- Job: carries the sliding charging plug of a patrol robot on top of its tub.
- Datum: x = 0 on the plug's axis, y = 0 at the robot's middle, z = 0 on the tub's top edges.
- Tub: two 5 mm aluminium walls along x, centred at y = ±174.5; a 5 mm front wall with its outer face at x = -32.
- Guide rail: 12 wide, from y = -202 to -42; six M3 screws at x = 0, 25 mm apart, from y = -184.5 to -59.5.
- M4 screws and studs from above: front mount (±20, -14); rear mount (±18, 188); lead post (32, -124) and (32, -108).
- Load: 300 N peak along y, 37 mm above the datum, taken by the rear mount.
- Room: body walls at y = ±216; a column begins at x = 49.
- Outdoors, under a cover. 150 a year.

Rail and both mounts must stay in line while the plug pushes, so one flat plate carries all of them. It is 5 mm 5052 sheet, laser-cut, and welded to the aluminium walls.

It measures 72 x 408 mm. That starts flush with the front wall, ends 9 mm short of the column, and runs 2 mm past the rail's outer end. The rear mount's screws stand close to a tub wall, which takes its load.

The peak thrust bends the plate with 300 N x 34.5 mm = 10.4 N m. Across the two rear screw holes 64 mm of width is left, so the stress is 10,400 / (64 x 5² / 6) = 39 MPa. Even sheet softened by welding bears about 90.

All twelve holes are tapped through. Five millimetres give ten turns of M3 and seven of M4, so no nuts have to be reached inside the tub. The corners are rounded by 5 mm.

The model, in build123d:

```python
"""Plug deck."""

from build123d import *

PLATE_T = 5
TUB_FRONT = -205
PLUG_X = -173
RAIL_Y = -122
RAIL_SCREWS = [(0, RAIL_Y + 25 * (k - 2.5)) for k in range(6)]
POST_Y = -116
POST_SCREWS = [(32, POST_Y - 8), (32, POST_Y + 8)]
LUG_PIN_Y = 180
CLAMP_Y = -14
CLAMP_SCREWS = 40
DOWN = (Align.CENTER, Align.CENTER, Align.MAX)


def outline(points, inset=0):
    """A face through corners (x, y) or (x, y, radius), drawn in by inset all round."""
    with BuildSketch(mode=Mode.PRIVATE) as sketch:
        flat = [p[:2] for p in points]
        clockwise = sum(a[0] * b[1] - b[0] * a[1] for a, b in zip(flat, flat[1:] + flat[:1])) < 0
        Polygon(*(flat[::-1] if clockwise else flat), align=None)
        for x, y, *radius in points:
            if radius and radius[0]:
                fillet(sketch.vertices().sort_by_distance((x, y, 0))[0], radius[0])
        if inset:
            offset(amount=-inset, kind=Kind.INTERSECTION)
    return sketch.sketch


def block(x0, x1, y0, y1, z0, z1, radius=0):
    """A box between faces, its upright edges rounded."""
    with BuildPart(mode=Mode.PRIVATE) as part:
        with BuildSketch(Plane.XY.offset(z0)):
            add(outline([(x0, y0, radius), (x1, y0, radius), (x1, y1, radius), (x0, y1, radius)]))
        extrude(amount=z1 - z0)
    return part.part


def facing(at, way, x=None):
    """A place at a point, its z pointing along way."""
    return Location(Plane(origin=at, z_dir=way, x_dir=x))


def level(points, z, way=1):
    """Places on a level face that looks up (1) or down (-1)."""
    return [facing((x, y, z), (0, 0, way)) for x, y in points]


def drill(seats, d, depth):
    """Flat-ended or through holes, sunk from each seat against its z."""
    with Locations(*seats):
        Cylinder(d / 2, depth, align=DOWN, mode=Mode.SUBTRACT)


with BuildPart() as deck:
    add(block(TUB_FRONT - PLUG_X, 40, -204, 204, 0, PLATE_T, 5))
    drill(level(RAIL_SCREWS, PLATE_T), 3, PLATE_T)
    drill(level([(x * CLAMP_SCREWS / 2, CLAMP_Y) for x in (-1, 1)] + [(x, LUG_PIN_Y + 8) for x in (-18, 18)] + POST_SCREWS, PLATE_T), 4, PLATE_T)

result = deck.part
```
